What is wanted is the main bearing of a robot vacuum's drive wheel, for a hardened shaft of 5.96 mm that turns at 99 rpm. On the gear side the end of a nylon gear hub, 9.8 mm across, runs 0.2 mm off the bearing's face and pushes on it with up to 18 N; the wheel's own hub begins 4.9 mm behind that face, and the plastic housing can be shaped to suit anything up to 17 mm across. It carries 18 N running, 54 N in a drop and some 85 N when the wheel is jammed and still, in a dusty place that nobody will oil again, and the yearly need is 500,000.

Slow turning, modest load and no later oiling suit a plain bush that brings its own oil. I press it from bronze powder, sinter it and size the bore to 6 mm, which leaves the shaft 0.04 mm of play.

The room behind the face is 4.9 mm, so I make the bush 4.5 mm long. Drops then press it with 54 / (6 × 4.5) = 2 MPa and a jam with about 3 MPa, which is light for bronze.

A flange 11 mm across and 1.5 mm thick gives the nylon hub a bronze face wider than itself to run on, and passes its thrust to the housing. The body is 9 mm outside, a 1.5 mm wall that powder fills well. The far end has a 0.3 mm chamfer to start it in the housing, and the bore has a lead-in at the flange. All steps face one way, so a simple stepped die forms it.

The part in OpenSCAD (millimetres):

```openscad
// Rear bush.

$fn = 96;

LEAD_IN = 0.3;
SHAFT_D = 6;
BUSH_WALL = 1.5;
BUSH_LENGTH = 4.5;
BUSH_FLANGE = 1.5;
BUSH_COLLAR = 1;

journal = SHAFT_D;

outside = journal / 2 + BUSH_WALL;

module bush() {
    rotate_extrude()
        polygon([
            [journal / 2 + LEAD_IN, 0],
            [outside + BUSH_COLLAR, 0],
            [outside + BUSH_COLLAR, BUSH_FLANGE],
            [outside, BUSH_FLANGE],
            [outside, BUSH_LENGTH - LEAD_IN],
            [outside - LEAD_IN, BUSH_LENGTH],
            [journal / 2, BUSH_LENGTH],
            [journal / 2, LEAD_IN]
        ]);
}

bush();
```
